Finger and thumb turn this knob to tighten a small string clamp, with up to 0.09 N m and often with damp hands. It must drive a steel screw whose head is 2.7 mm long with a straight knurl of 4.1 mm; the knob surrounds the frame's boss, 5.1 mm in diameter and 4.7 mm long, and closing ends when the screw's head meets the end of that boss, before any of the knob touches the frame. To keep the clamp compact the knob may be no longer than 8 mm, and 30,000 are needed a year.

At 9.5 mm across, the knob needs 0.09 / 0.00475 = 19 N at its rim for full torque. Damp fingers need grip for that, so the outside has a diamond knurl: 36 grooves each way, 0.3 mm deep, at about 30°.

It is turned from 6061-T6 bar, which is light, and anodised black. All the bores open at one end, so it is finished in one chucking and parted off.

A hollow 5.8 mm wide and 3.9 mm deep passes over the boss with 0.35 mm all round. Below it a 4.0 mm bore, 2.4 mm deep, grips the knurled head, with a 0.2 mm chamfer to lead it in. The head stands 0.3 mm above the hollow's floor and reaches the boss first.

The total length is 7.3 mm, which leaves a 1 mm end wall behind the screw.

CAD program (CadQuery, mm):

```python
"""Knob."""

import math

import cadquery as cq

KNOB_D, KNOB_L, CHAMFER = 9.5, 7.3, 0.2
KNURL_TEETH, KNURL_LEAD, KNURL_DEPTH = 36, 52, 0.3
KNURL_CREST = 0.05  # the diamonds end this far short of a point
HOLLOW_D = 5.8
HOLLOW_DEPTH = 3.9
SEAT_DEPTH = 6.3
HEAD_D = 4


def polar(length, angle):
    return length * math.cos(math.radians(angle)), length * math.sin(math.radians(angle))


radii = (KNOB_D / 2 - KNURL_DEPTH, KNOB_D / 2 + KNURL_CREST)
star = [polar(radii[k % 2], 180 * k / KNURL_TEETH) for k in range(2 * KNURL_TEETH)]

knob = (
    cq.Workplane("XY")
    .circle(KNOB_D / 2)
    .extrude(-KNOB_L)
    .edges("%CIRCLE")
    .chamfer(CHAMFER)
    .faces(">Z")
    .workplane()
    .cboreHole(HEAD_D, HOLLOW_D, HOLLOW_DEPTH, SEAT_DEPTH)  # the hollow passes over the boss
)
knob = (
    knob.edges("%CIRCLE")
    .edges(cq.selectors.RadiusNthSelector(0))
    .edges(">Z")
    .chamfer(CHAMFER)  # leads the screw's head in
)

for hand in (1, -1):  # diamond knurl: right-hand and left-hand vee grooves
    twist = hand * 360 * KNOB_L / KNURL_LEAD
    knob = knob.intersect(cq.Workplane("XY").polyline(star).close().twistExtrude(-KNOB_L, twist))

result = knob
```
